Guards the side of a sprayer's tank against trunks and branches, and serves as a handhold.

- It stands on two foot plates, 72 × 36 mm, whose tops are the datum. Their centres are 928 mm apart along the machine.
- A straight middle bar of 25 mm tube is welded between the uprights, 70 mm above the feet.
- The tank's side is 70 mm inboard of the feet's centres. Its drop handles hang down to 200 mm above the datum and must stay free.
- Load: a trunk pushes sideways with 500 N anywhere along the top, in the worst case right over one foot.
- No sharp corners that catch twigs or hands.
- Outdoors, with spray mist and knocks.
- 600 a year.

A single bent tube gives both uprights and the top bar without corner joints, and its round bends let twigs slide off. I use S235 tube of 25 × 2 mm, which a hand closes round easily and which matches the middle bar.

The top's centre line is 173 mm above the feet. Its upper edge then lies at 185.5 mm and leaves the handles about 15 mm.

The worst push lands over one upright: 500 N × 173 mm is 87 N m at the foot. The tube's section modulus is 770 mm³, so the stress is 112 MPa, about half of what S235 bears.

Both corners are bent to 55 mm radius, 2.2 times the tube's diameter. The uprights stay straight below the bends, so the middle bar meets straight tube, and the ends are cut square to stand on the feet. After welding, the whole rail is powder coated.

The part in CadQuery (millimetres):

```python
"""Rail hoop."""

import cadquery as cq

DECK_Z = 392
PIPE_D = 25
PIPE_WALL = 2
PIPE_R = 55
RAIL_X = (-316, 612)
RAIL_TOP = 570
FOOT = (72, 36, 5)

RAIL_L, RAIL_LOW = RAIL_X[1] - RAIL_X[0], DECK_Z + FOOT[2]


def rail_path():
    r = PIPE_R
    top = RAIL_TOP - RAIL_LOW
    return (
        cq.Workplane("XZ")
        .moveTo(0, 0)
        .lineTo(0, top - r)
        .tangentArcPoint((r, top), relative=False)
        .lineTo(RAIL_L - r, top)
        .tangentArcPoint((RAIL_L, top - r), relative=False)
        .lineTo(RAIL_L, 0)
    )


d = PIPE_D
bore = PIPE_D - 2 * PIPE_WALL

tube = cq.Workplane("XY").circle(d / 2).circle(bore / 2).sweep(rail_path())

result = tube
```
